Fourteen magnets spin round the stator of a small outrunner motor. This part holds them and closes their magnetic circuit.

Measure from the arm's pod top, z 0 on the shaft axis, in mm:

- Magnets: outer Ø25.36, from z 3.1 to 12.1, 6.4 g the set, glued in.
- Bell cap above: a Ø25.36 spigot from z 13.6 to 15.1, with a flange over it at z 15.1, glued.
- Pod below: Ø27.6 at its widest. Don't overhang that, and stay at least 1 clear of its top.

The bell turns at up to 9,500 rpm and passes 0.12 N m. Air and damp reach it outdoors. Four motors per aircraft make 200,000 a year.

The magnets' flux must return through this ring, so it has to be steel; aluminium would leave the circuit open. Free-cutting 11SMnPb30 suits 200,000 turned pieces a year. Starting from tube leaves little to bore out, and one set-up finishes the ring. Paint keeps rust off the outside and the ends. Mask the bore: a coat there, 0.02 mm thick or more, would fill the gap that the glue needs. Spread the glue over the whole bore instead, so that it also seals the bare steel past the magnets' ends. Use an epoxy: an anaerobic glue stays wet where air reaches it.

The bore is 25.4 mm, which leaves a 0.02 mm glue film round magnets and spigot. Outside it is 27.2 mm, just inside the pod's widest part, so the wall is 0.9 mm. It runs from z 1.4 to 15.1, past both ends of the magnets, which gives their flux more steel to spread into.

Speed hardly loads it. At 9,500 rpm the magnets push outward with 0.0064 kg x 0.012 m x (995 rad/s)² = 76 N in all. That is 12 N of hoop tension over 12.3 mm², or 1 MPa, and the ring's own mass adds 7,850 kg/m³ x (995 rad/s x 0.01315 m)² = 1.3 MPa.

Small 0.2 mm chamfers break the outer edges, and one at the top of the bore leads the cap in.

CAD program (CadQuery, mm):

```python
"""Flux ring."""

import cadquery as cq

BELL_D = 27.2
BELL_BORE = 25.4
BELL_Z = 1.4
BELL_TOP = 15.1

inner, outer = BELL_BORE / 2, BELL_D / 2

result = (
    cq.Workplane("XZ")
    .polyline([
        (inner, BELL_Z),
        (outer - 0.2, BELL_Z),
        (outer, BELL_Z + 0.2),
        (outer, BELL_TOP - 0.2),
        (outer - 0.2, BELL_TOP),
        (inner + 0.2, BELL_TOP),
        (inner, BELL_TOP - 0.2),
    ])
    .close()
    .revolve(360, (0, 0, 0), (0, 1, 0))
)
```
